- Left half of a guide robot's upper skin, from the middle plane outward. Ten a year; tooling must pay within 20.
- Datum: robot axis at floor; x left, y rear, z up.
- A scanner looks out at z = 293 in front: stay above 300 there.
- Key switch and charging socket inside, at y = 98, z = 375 and 330, stay reachable.
- Top rests on a support under z = 850; M4 screws from speaker and camera at x = 130, y = −30 and 38, and x = 170, y = 76 and 134. Their cables pass at (86, 0) and (174, 105).
- Stop button, 16 mm thread, at (215, 78) on top.
- Seven sonars look out at z = 707 through (x, y, heading): (55, −207, 8°), (142, −180, 26°), (204, −129, 61°), (220, −42, 87°), (211, 186, 124°), (141, 245, 154°), (50, 265, 173°).
- A 50 mm square neck rises on the axis, and a display's stalk 100 mm wide at y = 226, with its cables at y = 205.
- It comes off sideways. Edges see a 30 N pull.
- Two holds inside for the lower edge: a snap grommet at y = −60, z = 500, in a cover whose face is at x = 221.5, and a steel stay behind the front seam, 90 mm wide, its back at y = −259.5.

Twenty shells can't pay for an injection mould of this size. Vacuum forming needs one cheap tool, and a 4 mm wall of ABS is tough enough for a public place. The sheet must start thicker: the tool's mouth is 0.28 m², its surface with the underside about 0.65 m², so the sheet stretches 2.3 times and 4 mm would thin to 1.7 on average. 10 mm sheet leaves about 4.3.

The shell comes off the robot sideways, and it leaves its tool the same way. Everything parallel to that direction needs draft. The deck therefore falls 3° outward, and the front and rear skin rise 2 mm toward the middle seam. The deck's edge has a 20 mm radius, so the sheet doesn't thin out at a sharp corner.

The lower edge is trimmed afterwards. It starts at 305 mm in front, above the scanner's view, and sweeps up to 495 at the rear, well clear of the key switch and socket.

All holes are drilled after forming: seven sonar ports of 42 mm, each along its sonar's axis, 16.2 mm for the stop button, and screw and cable holes in the deck. Cut-outs pass the neck and the stalk, and the seam edge stops 2.5 mm short of the middle.

The deck's screws can't steady the lower edge, half a metre below them. A boss that snaps into the grommet, and a hook that slides behind the stay at z = 332, are made apart and bonded inside before the shell is fitted.

CAD program (CadQuery, mm):

```python
"""Left shell."""

import math
import cadquery as cq

WALL = 4  # formed ABS
DECK, DECK_EDGE, CROWN = 850, 20, 3  # the deck falls by CROWN degrees to each side, which is the draft of its tool
WAIST, SEAM = 305, 2.5  # lower edge of the shells; half the gap between them
RIDGE = 2  # the skin rises so far toward the seam, which gives the tool its draft there
SHELL_ROWS = [(285, -265, 216, -248, 24, 238, 238, 271, 0.23),
              (400, -274, 218, -236, 26, 240, 240, 271, 0.23),
              (515, -269, 218, -209, 28, 240, 241, 271, 0.23),
              (630, -241, 216, -168, 32, 232, 243, 270, 0.19),
              (710, -211, 212, -134, 36, 223, 245, 268, 0.14),
              (830, -166, 196, -83, 42, 204, 248, 265, 0.08)]
SHOULDER = (-27, 49)  # y between which the leaning flank steps out to the shoulder
SWEEP = [(-130, WAIST), (-60, 362), (25, 432), (115, 481), (200, 495)]  # y, z of the lower edge, rising to the rear
PORT = 42
HIGH_SONAR_Z = 707
HIGH_SONARS = [(55, -207, 8), (142, -180, 26), (204, -129, 61), (220, -42, 87), (211, 186, 124),
               (141, 245, 154), (50, 265, 173)]
SPEAKER_AT = 86
SPEAKER_WELLS = [(44, -30), (44, 38)]
STOP_AT = (215, 78)
SKY_CAMERA_AT = (174, 105)
SKY_SCREWS = [(170, 76), (170, 134)]
STALK_NOTCH = (53, 194, 234)
NECK_W = 50
CLEAR = {2: 2.4, 3: 3.4, 4: 4.5, 5: 5.5, 6: 6.6, 8: 9}


def polar(r, degrees):
    return r * math.cos(math.radians(degrees)), r * math.sin(math.radians(degrees))


def drill(body, plane, points, d):
    """Holes at points of a plane, from 15 above it to 25 below."""
    return body.cut(cq.Workplane(plane).workplane(offset=15).pushPoints(points).circle(d / 2).extrude(-40))


def block(x, y, z):
    """A box between two values of each of x, y and z."""
    return (cq.Workplane("XY")
            .box(*(abs(v[1] - v[0]) for v in (x, y, z)))
            .translate(tuple(sum(v) / 2 for v in (x, y, z))))


COS, SIN = polar(1, CROWN)
SLOPE = cq.Plane(origin=(0, 0, DECK), xDir=(COS, 0, -SIN), normal=(SIN, 0, COS))


def station(x, y, heading, z):
    """The place of a sonar; its z looks out."""
    return cq.Plane(origin=(x, y, z), xDir=(*polar(1, heading), 0), normal=(*polar(1, heading - 90), 0))


def blend(rows, z):
    """The row at height z, on smooth curves through the given rows."""
    def rate(i):
        a, b = rows[max(i - 1, 0)], rows[min(i + 1, len(rows) - 1)]
        return [(q - p) / (b[0] - a[0]) for p, q in zip(a, b)]
    k = max(0, min(len(rows) - 2, sum(r[0] <= z for r in rows) - 1))
    h = rows[k + 1][0] - rows[k][0]
    t = (z - rows[k][0]) / h
    return [(1 + 2 * t) * (1 - t) ** 2 * a + t * (1 - t) ** 2 * h * p + t * t * (3 - 2 * t) * b + t * t * (t - 1) * h * q
            for a, b, p, q in zip(rows[k], rows[k + 1], rate(k), rate(k + 1))]


def corner(before, after):
    """The curve that rounds one stretch of an outline into the next."""
    p, q = before(1), after(0)
    u, v = p - before(0.999), after(0.001) - q
    u, v = (w / abs(w) * abs(q - p) * 0.37 for w in (u, v))
    return lambda t: p * (1 - t) ** 3 + (p + u) * 3 * t * (1 - t) ** 2 + (q - v) * 3 * t * t * (1 - t) + q * t ** 3


def shell_plan(z):
    """The left half of the shell's outline at z, from the front seam to the rear one: stretches that give x + iy for t from 0 to 1."""
    _, front, cx, cy, r, side, out, rear, full = blend(SHELL_ROWS, z)
    y0, y1 = SHOULDER
    flank_x = lambda y: side - (side - cx) * ((y1 - y) / (y1 - cy)) ** 2
    face = lambda t: complex(x := t * (cx - r), front + (cy - front) * (0.7 * (x / cx) ** 2 + 0.3 * (x / cx) ** 4) - RIDGE * (1 - t) ** 3)
    flank = lambda t: complex(flank_x(y := cy + r + t * (y0 - cy - r)), y)
    shoulder = lambda t: complex(flank_x(y := y0 + t * (y1 - y0)) + (out - side) * t * t * (3 - 2 * t), y)
    back = lambda a: complex(out * math.cos(a), (rear - y1) * math.sin(a)) / math.sqrt(1 - full * math.sin(2 * a) ** 2) + 1j * (y1 + RIDGE * (1 - math.cos(a)) ** 3)
    return [face, corner(face, flank), flank, shoulder, *(lambda t, k=k: back((k + t) * math.pi / 8) for k in range(4))]


def section(plan, z, wall=0, ball=0, rise=0, crown=0):
    """A half section of a skin, or of the room inside its wall; with ball, the section that lies rise beyond z on an edge of that radius."""
    stretches = []
    for here, above in zip(plan(z), plan(z + 1)):
        points = []
        for t in (i / 10 for i in range(11)):
            way = here(t + 1e-4) - here(t - 1e-4)
            inward = 1j * way / abs(way)
            lean = ((above(t) - here(t)) / inward).real
            slant = math.hypot(1, lean)
            inset = wall * slant + rise * lean
            if ball and rise / (ball - wall) > lean / slant:
                inset = ball * slant - math.copysign(math.sqrt(max((ball - wall) ** 2 - rise ** 2, 0)), ball)
            points.append(here(t) + inward * inset)
        stretches.append([stretches[-1][-1] if stretches else 1j * points[0].imag, *points[1:]])
    stretches[-1][-1] = 1j * stretches[-1][-1].imag
    rows = [[cq.Vector(p.real, p.imag, z + rise - p.real * math.tan(math.radians(crown))) for p in s] for s in stretches]
    return cq.Wire.assembleEdges([*(cq.Edge.makeSpline(r, parameters=list(range(11))) for r in rows),
                                  cq.Edge.makeLine(rows[-1][-1], rows[0][0])])


def shell_body(wall=0):
    foot, top = WAIST - 10 - wall, DECK - DECK_EDGE
    sides = cq.Solid.makeLoft([section(shell_plan, foot + (top - foot) * i / 10, wall, crown=CROWN) for i in range(11)])
    edge = cq.Solid.makeLoft([section(shell_plan, top, wall, DECK_EDGE, polar(DECK_EDGE - wall, a)[1], CROWN) for a in range(0, 91, 15)])
    return cq.Workplane(obj=sides).union(cq.Workplane(obj=edge))


def deck_screws():
    """Where screws pass through the shell's deck into the top plate, measured on the slope."""
    return [(SPEAKER_AT + u, y) for u, y in SPEAKER_WELLS] + SKY_SCREWS


def shell_blank():
    below = (cq.Workplane("YZ")
             .spline(SWEEP, tangents=[polar(1, 39), (1, 0)])
             .lineTo(300, SWEEP[-1][1])
             .lineTo(300, 250)
             .lineTo(-300, 250)
             .lineTo(-300, WAIST)
             .close()
             .extrude(300, both=True))
    # room for the neck post and the screen's stalk
    neck = block((-NECK_W / 2 - 2, NECK_W / 2 + 2), (-NECK_W / 2 - 2, NECK_W / 2 + 2), (DECK - 15, DECK + 5))
    stalk = block((-STALK_NOTCH[0], STALK_NOTCH[0]), STALK_NOTCH[1:], (DECK - 15, DECK + 5))
    return (shell_body()
            .cut(shell_body(WALL))
            .cut(below)
            .cut(block((-10, SEAM), (-300, 300), (250, 900)))
            .cut(neck.edges("|Z").fillet(4))
            .cut(stalk.edges("|Z").fillet(4)))


shell = shell_blank()
for s in HIGH_SONARS:
    shell = drill(shell, station(*s, HIGH_SONAR_Z), [(0, 0)], PORT)
shell = drill(shell, SLOPE, [STOP_AT], 16.2)
shell = drill(shell, SLOPE, deck_screws(), CLEAR[4])
shell = drill(shell, SLOPE, [(SPEAKER_AT, 0), SKY_CAMERA_AT], 10)

result = shell
```
